At the far end of an underwater arm's upper tube, a sealed housing must hold the elbow drive. Sizes count from the drive's mouth, z 0.

- Gland: 87.9 mm rim, M84 × 1 thread ending by z 13.
- Bearing: 80 mm outside, z 13 to 26.
- Gear: 54 mm pilot, 70 mm flange seated at z 50.5, twelve M3 on a 62 mm circle reaching 5 mm.
- Drive board: 84 mm across.
- Cover: seated at z 134.5, 86.9 mm plug, six M2 on a 93 mm circle.
- Upper tube: axis square to the drive at z 80.5. Its 75.9 mm plug ends 55 mm from the drive axis, and its 80 mm outside starts at 79.2 mm. Twelve M4 screws of class 12.9 on a 60 mm circle come out of it by 7 mm; a 3 mm dowel hole lies on the same circle, midway between two of them, toward the cover.
- Cables: two 2.2 mm wires and a 2 mm cable run from the drive board into the tube, through the 52 mm hole in its end.
- Loads: 107 N m peak from the drive, 250 N m of twist through the tube.
- Seals: O-rings in grooves on the gland's rim, the cover's plug and the tube's plug.
- Sea water at 20 bar; 60 a year.

The 84 mm board and the 86.9 mm cover plug set the bore at 87 mm. A 99 mm outside leaves a 6 mm wall, where 20 bar makes 2 × 49.5 / 6 = 16.5 MPa.

I mill the T from 6061-T6 billet, then turn the branch and fine-bore the bearing seat and gear pilot together. For 60 a year this avoids a pattern, and billet has no casting pores to leak. It is hard anodised and painted.

The tube's screws arrive from inside the tube, so this side carries blind M4 threads in the floor of a 76 mm socket. At about 5.4 kN each, twelve screws hold 12 × 5.4 kN × 0.15 × 30 mm = 290 N m, against 250 of twist. That margin is small, so their tightening matters.

Outside, the 98.6 mm branch narrows at 45° to an 80.6 mm nose beside the tube. The nose ends 79 mm from the drive axis, which leaves only a hairline gap.

The model, in CadQuery:

```python
"""Elbow housing."""

import math
import cadquery as cq

ELBOW_SCREWS = 12
EDGE, BREAK, LEAD = 0.3, 0.2, 0.6  # broken edge; the same beside a seam; lead-in
RELIEF = 1.5
THIN_BEARING = 4  # width of the 67 series
PITCH = {2: 0.4, 2.5: 0.45, 3: 0.5, 4: 0.7, 5: 0.8, 6: 1, 8: 1.25}
DOWEL, DOWEL_LENGTH = 3, 8
COVER_RIM = 4
COVER_SCREW = 2
COVER_SCREW_LENGTH = 6
COVER_SINK_DEPTH = 2.2
AIR = 0.5  # between what turns and what stands
GLAND_LAND = 4.5
WAVE_ROOM = 1
LIP = 1
PLATE_PILOT = 1.5
PLATE_FLANGE = 3

# The medium joint
outside, blend, cover_screws, cover_circle, bore = 99, 4, 6, 93, 87
gland, gland_bore, gland_thread = 13, 88, 84
journal, bearing_outside, bearing_width, nut = 50, 80, 13, 5
cup_wall, cup_length, boss = 0.5, 29, 3
spline_width, spline_pilot = 7.5, 54
ties, tie, tie_length, tie_circle = 12, 3, 50, 62
stack, end_turns = 18, 4

# Stations along its axis: z = 0 is the housing's mouth, +z leads to the cover.
bearing_rear = gland + bearing_width
hub_end = bearing_rear + nut
boss_seat = hub_end + AIR + cup_wall - boss
gear_rear = boss_seat + cup_length
ledge = gear_rear - spline_width
wall_rear = gear_rear + WAVE_ROOM + LIP + THIN_BEARING
stack_front = wall_rear + AIR + end_turns
plate_front = stack_front + stack + end_turns + AIR
plate_rear = plate_front + PLATE_PILOT + PLATE_FLANGE
tie_seat = plate_rear  # a full case is held by long screws

UNDER = 0.4  # a branch as wide as its barrel is this much thinner, so that the blend runs out
front, rear, branch, reach = 80.5, 58, outside - UNDER, 66
housing_end = front + rear - COVER_RIM
NOSE_BLEND = 6
FLARE_EDGE = 2
cone, collar_outside, nose_end = 67, 80.6, 79
TUBE_FLANGE = 5
socket, floor, end_screw, end_length, end_circle, end_hole = 76, 55, 4, 12, 60, 52


def turned(plane, points):
    """Revolves a closed contour of (diameter, z) points about the plane's y."""
    return plane.polyline([(d / 2, z) for d, z in points]).close().revolve(360, (0, 0), (0, 1))


def hole(d, depth, core, deep):
    """One hole of a pattern as a cutter below z = 0, with the point that the drill leaves."""
    point = core / 2 / math.tan(math.radians(70))
    contour = [(0, 0), (d, 0), (d, -depth), (core, -depth), (core, -deep), (0, -deep - point)]
    return turned(cq.Workplane("XZ"), contour).val()


def tapped(d, engaged):
    """Tapped holes: the thread goes two pitches past the screw's tip."""
    pitch = PITCH[d]
    depth = round(engaged + 2 * pitch, 1)
    return hole(d, depth, round(d - pitch, 2), depth + 2 * pitch)


def holes(spots, cutter):
    """The cutters of a hole pattern, each in its place."""
    return spots.eachpoint(lambda loc: cutter.moved(loc), True)


def branch_face(distance):
    """The plane across the branch at this distance from the barrel's axis."""
    return cq.Workplane(cq.Plane(origin=(distance, 0, front), xDir=(0, 0, 1), normal=(1, 0, 0)))


def branch_section():
    """The plane of a half section about the branch's axis, whose y counts from the barrel's axis."""
    return cq.Workplane("ZX", origin=(0, 0, front))


# The outside of a T-housing: barrel, branch and the blend between them.
body = (
    cq.Workplane("XY")
    .cylinder(housing_end, outside / 2, centered=(True, True, False))
    .rotate((0, 0, 0), (0, 0, 1), 180)
    .union(branch_face(0).circle(branch / 2).extrude(reach))
)
body = body.edges().filter(lambda e: e.geomType() not in ("LINE", "CIRCLE")).fillet(blend)
body = body.faces("|Z").edges().chamfer(BREAK)

# From the branch's last full diameter to the nose.
cone_top = cone + (branch - collar_outside) / 2
edge_leg = FLARE_EDGE * math.tan(math.radians(22.5))
blend_leg = NOSE_BLEND * math.tan(math.radians(22.5))
slant = math.sqrt(0.5)
nose = (
    branch_section()
    .moveTo(0, reach)
    .lineTo(branch / 2, reach)
    .lineTo(branch / 2, cone - edge_leg)
    .tangentArcPoint((branch / 2 - edge_leg * slant, cone + edge_leg * slant), relative=False)
    .lineTo(collar_outside / 2 + blend_leg * slant, cone_top - blend_leg * slant)
    .tangentArcPoint((collar_outside / 2, cone_top + blend_leg), relative=False)
    .lineTo(collar_outside / 2, nose_end - BREAK)
    .lineTo(collar_outside / 2 - BREAK, nose_end)
    .lineTo(0, nose_end)
    .close()
    .revolve(360, (0, 0), (0, 1))
)

# Gland seat, thread, bearing seat and the gear's pilot, from the mouth inward, then the bore from the ledge to the cover
thread_from = GLAND_LAND + AIR
behind = round(journal + (bearing_outside - journal) * 0.7, 1)
cavity = turned(cq.Workplane("XZ"), [
    (0, 0),
    (gland_bore + 1, 0),
    (gland_bore, 1),
    (gland_bore, thread_from),
    (gland_thread, thread_from),
    (gland_thread, gland),
    (bearing_outside + 2 * EDGE, gland),
    (bearing_outside, gland + EDGE),
    (bearing_outside, bearing_rear),
    (behind, bearing_rear),
    (behind, hub_end + 1),
    (spline_pilot, hub_end + 1),
    (spline_pilot, ledge - EDGE),
    (spline_pilot + 2 * EDGE, ledge),
    (bore, ledge),
    (bore, housing_end - 1),
    (bore + 0.8, housing_end),
    (0, housing_end),
])
relief = turned(cq.Workplane("XZ"), [
    (gland_thread - 2, gland - RELIEF),
    (gland_thread + 0.4, gland - RELIEF),
    (gland_thread + 0.4, gland),
    (gland_thread - 2, gland),
])
hollow = turned(branch_section(), [
    (0, 0),
    (end_hole, 0),
    (end_hole, floor),
    (socket, floor),
    (socket, nose_end - LEAD),
    (socket + 2 * LEAD, nose_end),
    (0, nose_end),
])

cover_holes = holes(
    cq.Workplane("XY", origin=(0, 0, housing_end)).polarArray(cover_circle / 2, 0, 360, cover_screws),
    tapped(COVER_SCREW, COVER_SCREW_LENGTH - COVER_RIM + COVER_SINK_DEPTH),
)
ledge_holes = holes(
    cq.Workplane("XY", origin=(0, 0, ledge)).polarArray(tie_circle / 2, 0, 360, ties),
    tapped(tie, tie_length - tie_seat + ledge),
)

# The side of a tube joint that holds the threads and the dowel.
end_holes = holes(
    branch_face(floor).polarArray(end_circle / 2, 180 / ELBOW_SCREWS, 360, ELBOW_SCREWS),
    tapped(end_screw, end_length - TUBE_FLANGE),
)
dowel_hole = holes(
    branch_face(floor).pushPoints([(end_circle / 2, 0)]),
    hole(DOWEL, DOWEL_LENGTH / 2, DOWEL - 0.1, DOWEL_LENGTH / 2 + 1),
)

result = (
    body.union(nose)
    .cut(cavity)
    .cut(relief)
    .cut(hollow)
    .cut(cover_holes)
    .cut(ledge_holes)
    .cut(end_holes)
    .cut(dowel_hole)
)
```
